I need the middle of a levelling rod for a palletizing arm. The rod holds a triangle at the elbow at a fixed angle, and it works in push and pull only: about 4 kN steady, 10 kN when the arm brakes hard.

Zero is the lower pin; the upper pin is 1,220 mm above it. An eye block of weldable steel sits on each pin and ends 80 mm from it, with an end face 80 wide and 70 thick. The two edges that bound its width are rounded by 6 mm, so the middle 68 of the 80 is flat. Your piece joins the two blocks. On its outer side it also carries two cable brackets, at 335 and 835 mm. Each bracket has two M6 screws 28 mm apart across the rod. Dusty hall, 300 a year.

Stock rectangular tube does this with one saw cut at each end. I use S235, 60 x 40 x 6 mm, because it welds to the eye blocks without preheating and costs little.

Between the block faces the length is 1,220 - 160 = 1,060 mm. The 60 x 40 end sits inside the flat 68 x 70 of the face, with 4 and 15 mm of ledge for a fillet weld. A leg of 4 mm all round is enough: over about 500 mm² of weld throat, 10 kN gives 20 MPa.

Strength is not the limit. Over about 960 mm², 10 kN gives 10 MPa and stretches the tube by only 0.05 mm, so the triangle keeps its angle. The brackets set the size more than the load does: the 60 mm side gives their feet a flat seat, and the 6 mm wall takes M6 threads directly, with six turns engaged. The four holes are tapped at 255 and 755 mm from the tube's lower end.

The part in FreeCAD (millimetres):

```python
"""Rod tube. Zero is its lower end, 80 above the lower pin; z runs up the rod, and +y is its outer side."""

import FreeCAD as App
import Part
from FreeCAD import Vector

LOWER_ARM = 1220

BRACKET_HOLES = [(0, -14), (0, 14)]


def box(w, h, r, length):
    solid = Part.makeBox(w, h, length, Vector(-w / 2, -h / 2, 0))
    return solid.makeFillet(r, [e for e in solid.Edges if e.BoundBox.ZLength > length / 2])


ROD_TUBE, ROD_NECK = (60, 40, 6), 80  # rectangular hollow section to EN 10219


def hollow_section(w, h, wall, length):
    return box(w, h, 2 * wall, length).cut(box(w - 2 * wall, h - 2 * wall, wall, length))


ROD_BRACKETS = (335 - ROD_NECK, 835 - ROD_NECK)
ROD_HOLES = [(x, z) for z in ROD_BRACKETS for _, x in BRACKET_HOLES]

tube = hollow_section(*ROD_TUBE, LOWER_ARM - 2 * ROD_NECK)
tube = tube.cut([Part.makeCylinder(6 / 2, ROD_TUBE[1], Vector(x, 0, z), Vector(0, 1, 0)) for x, z in ROD_HOLES])

result = tube
Part.show(result)
```
